- Lid on the rear of a robot's elbow housing. A motor is fitted and serviced through the opening.
- Datum: the housing's rear face; y is height above the elbow axis, which lies 70 in front of that face.
- Face outline: y from -2 to 112, 98 wide, corner radius 40.
- Four blind M4 threads at y = 8.5 and 101.5, each 27 to either side of the middle.
- Gasket between, 0.8 thick when squeezed.
- The motor's tail, 33 across and centred at y = 84.5, stands 8 out of the face. Its cables bend round between y = 44 and 71, and reach 9.2 out there.
- The housing swings in a fork: keep everything within 140 of the elbow axis.
- Splashes to IP54. 2,000 a year.

This lid has to be deep enough for the cables and shallow enough to swing past the root of the fork. At 14 mm high with a 2.5 mm wall, its ceiling lies 12.3 above the face, gasket included. That leaves 4.3 mm over the motor and 3.1 over the cables. The farthest point of its curved edge comes to about 134 mm from the elbow axis, inside the 140.

The edge curves in by 11 mm on every side up to a flat top. This trims the corner that swings widest, and it lets the shell draw straight out of a die.

A380 die casting gives this shape in one step, ready for tumbling and paint. Four bosses take the M4 screws, with their heads seated 4 mm above the rim. They hold the lid down near its corners, and a dealer needs one hex key to reach the motor.

The part in build123d (millimetres):

```python
"""Elbow cap. z = 0 is its rim, 0.8 outside the housing's rear face, and +z looks away from the housing; x is the brief's y, and y runs across."""

import math
from collections import namedtuple
from functools import cache
from build123d import *

SHOULDER = (50, 170)  # axis 2 on the turret
ARM_L = 330  # axis 2 to axis 3
COVER_WALL = 2.5
Thread = namedtuple("Thread", "pitch clear head key")
METRIC = {3: Thread(0.5, 3.4, 5.5, 2.5), 4: Thread(0.7, 4.5, 7, 3), 5: Thread(0.8, 5.5, 8.5, 4), 6: Thread(1, 6.6, 10, 5),
          8: Thread(1.25, 9, 13, 6), 10: Thread(1.5, 11, 16, 8)}


def both(*points):
    """The points, and their mirror images across the first axis."""
    return [(p[0], side * p[1], *p[2:]) for p in points for side in (1, -1)]


TURRET_SIDE = [(-68, 15, 6), (68, 15, 6), (326, 6, -250), (*SHOULDER, 66), (-10, 45, 65)]  # its back lets the lower arm lie down
TURRET_FACE = [(-18, 23, 12), (25, 25, 12), (440, -27, -402), (*SHOULDER, 31), (55, 85, 88)]  # flat of the cover
TURRET_SCREWS = [(68, 16), (83, 94), (109, 156), (73, 226), (-10, 183), (-39.5, 125), (-68, 16)]
ARM_SIDE = [(ARM_L, 0, 61), (215, 454, -400), (145, 7, 46.5), (145, 5, 46.5), (215, -448, -400)]
ARM_FACE = [(ARM_L, 0, 30), (215, 453, -422), (145, 10, 25), (145, 8, 25), (215, -442, -422)]
ARM_SCREWS = [(328, -55.5), (381, -21), (328, 55.5), (225, 48), (107, 22), (145, -36)]
ELBOW_CAP_H = 14
ELBOW_CAP = [(38, -9, 40), (72, -9, 40), (72, 9, 40), (38, 9, 40)]  # height above the elbow axis, place across, radius
ELBOW_CAP_SCREWS = both((8.5, 27), (101.5, 27))
FORE_SIDE = [(0, 0, 42), (-168, -145, 200), (-229, 34, 12), (-229, -34, 12), (-168, 145, 200)]
FORE_FACE = [(-8, 0, 25), (-150, -166, 200), (-192, 22, 9), (-192, -22, 9), (-150, 166, 200)]
FORE_SCREWS = both((-95, 45), (-146, 49), (-232, 38)) + [(13, 35.5)]
WRIST_CAP_H = 18
WRIST_CAP = [(-24, -20, 10), (24, -20, 10), (24, 20, 10), (-24, 20, 10)]  # y, z
WRIST_CAP_SCREWS = both((-28, 24), (28, 24))
SIDE_COVER_H, FORE_COVER_H = 29, 22
DOME = [(0, 0), (0.07, 0.24), (0.24, 0.49), (0.48, 0.73), (0.76, 0.92), (1, 1)]
SCREW_SEAT = 4  # under the head of a cover screw
BADGE, BADGE_DEEP = (-171, -95, -13, 13, 6), 0.5  # the shallow panel in the forearm's cover


def tangents(circles):
    """The outward normal, in radians, of the line that leaves each circle for the next."""
    pairs = zip(circles, circles[1:] + circles[:1])
    return [math.atan2(b[1] - a[1], b[0] - a[0]) - math.acos((a[2] - b[2]) / math.dist(a[:2], b[:2])) for a, b in pairs]


def arcs(circles, inset=0, least=1):
    """The outline moved in by inset, as arcs (x, y, radius, from angle, sweep); no corner gets sharper than least."""
    out, normals = [], tangents(circles)
    for (x, y, r), start, end in zip(circles, normals[-1:] + normals, normals):
        sweep = (end - start) % math.tau - (math.tau if r < 0 else 0)
        back = max(least - r + inset, 0) if r > 0 else 0
        shift = back / math.cos(sweep / 2)
        out.append((x - shift * math.cos(start + sweep / 2), y - shift * math.sin(start + sweep / 2), r - inset + back, start, sweep))
    return out


def outline(circles, inset=0, z=0):
    bends = [[Vector(x + r * math.cos(a + k * sweep / 2), y + r * math.sin(a + k * sweep / 2), z) for k in range(3)] for x, y, r, a, sweep in arcs(circles, inset)]
    return Wire([e for a, b in zip(bends, bends[1:] + bends[:1]) for e in (Edge.make_three_point_arc(*a), Edge.make_line(a[2], b[0]))])


def oblong(x0, x1, y0, y1, r):
    return [(x0 + r, y0 + r, r), (x1 - r, y0 + r, r), (x1 - r, y1 - r, r), (x0 + r, y1 - r, r)]


def between(a, b, share):
    return [tuple(p + (q - p) * share for p, q in zip(c, d)) for c, d in zip(a, b)]


def dome(rim, flat, height, wall=0, past=0):
    """A cover's outside; with a wall, the room in it, which reaches past the rim."""
    rows = []
    for k, (share, rise) in enumerate(DOME):
        turn = math.radians(75) * k / (len(DOME) - 1)
        down = wall if rise == 1 else wall * math.sin(turn) if rise else past
        rows.append(outline(between(rim, flat, share), wall * math.cos(turn), rise * height - down))
    return Solid.make_loft(rows)


def turned(profile, axis=Axis.Z, corner=0):
    """A body of revolution from (radius, position along the axis) points; corner rounds all edges off the axis."""
    plane = Plane(origin=axis.position, x_dir=Plane(axis.position, z_dir=axis.direction).x_dir, z_dir=axis.direction)
    face = Face(Wire.make_polygon([(r, 0, h) for r, h in profile]))
    if corner:
        face = face.fillet_2d(corner, [v for v in face.vertices() if v.X > 0])
    return plane * Solid.revolve(face, 360, Axis.Z)


def flipped(points):
    return [(p[0], -p[1]) for p in points]


Cover = namedtuple("Cover", "rim flat height screws m")
COVER = {
    "shoulder": Cover(TURRET_SIDE, TURRET_FACE, SIDE_COVER_H, TURRET_SCREWS, 4),
    "elbow": Cover(ARM_SIDE, ARM_FACE, SIDE_COVER_H, ARM_SCREWS, 4),
    "forearm": Cover(FORE_SIDE, FORE_FACE, FORE_COVER_H, flipped(FORE_SCREWS), 3),
    "elbow cap": Cover(ELBOW_CAP, [(y, z, r - 11) for y, z, r in ELBOW_CAP], ELBOW_CAP_H, ELBOW_CAP_SCREWS, 4),
    "wrist cap": Cover(WRIST_CAP, [(y * 0.6, z * 0.8, r - 2) for y, z, r in WRIST_CAP], WRIST_CAP_H, WRIST_CAP_SCREWS, 3),
}


def cover_pockets(cover):
    """The screw holes with their counterbores, and the forearm cover's panel, drafted toward the outside."""
    head, hole, top = METRIC[cover.m].head / 2 + 0.3, METRIC[cover.m].clear / 2, cover.height + 1
    profile = [(0, 0), (hole, 0), (hole + 0.2, SCREW_SEAT), (head, SCREW_SEAT), (head + 0.035 * (top - SCREW_SEAT), top), (0, top)]
    panel = Solid.make_loft([outline(oblong(*BADGE), 0.3, cover.height - BADGE_DEEP), outline(oblong(*BADGE), -0.6, top)], ruled=True)
    return [turned(profile, Axis((*p, 0), (0, 0, 1))) for p in cover.screws] + [panel] * (cover is COVER["forearm"])


@cache
def cover_room(cover_name):
    """The hollow of a cover, less the bosses round its screws."""
    cover = COVER[cover_name]
    boss = METRIC[cover.m].head / 2 + 2.2
    bosses = [turned([(0, -2), (boss, -2), (boss + 0.05 * cover.height, cover.height), (0, cover.height)], Axis((*p, 0), (0, 0, 1))) for p in cover.screws]
    return dome(cover.rim, cover.flat, cover.height, COVER_WALL, past=1).cut(*bosses)


@cache
def side_cover(cover_name):
    cover = COVER[cover_name]
    with BuildPart() as shell:
        add(dome(cover.rim, cover.flat, cover.height))
        add(cover_room(cover_name), mode=Mode.SUBTRACT)
        add(cover_pockets(cover), mode=Mode.SUBTRACT)
    return shell.part


result = side_cover('elbow cap')
```
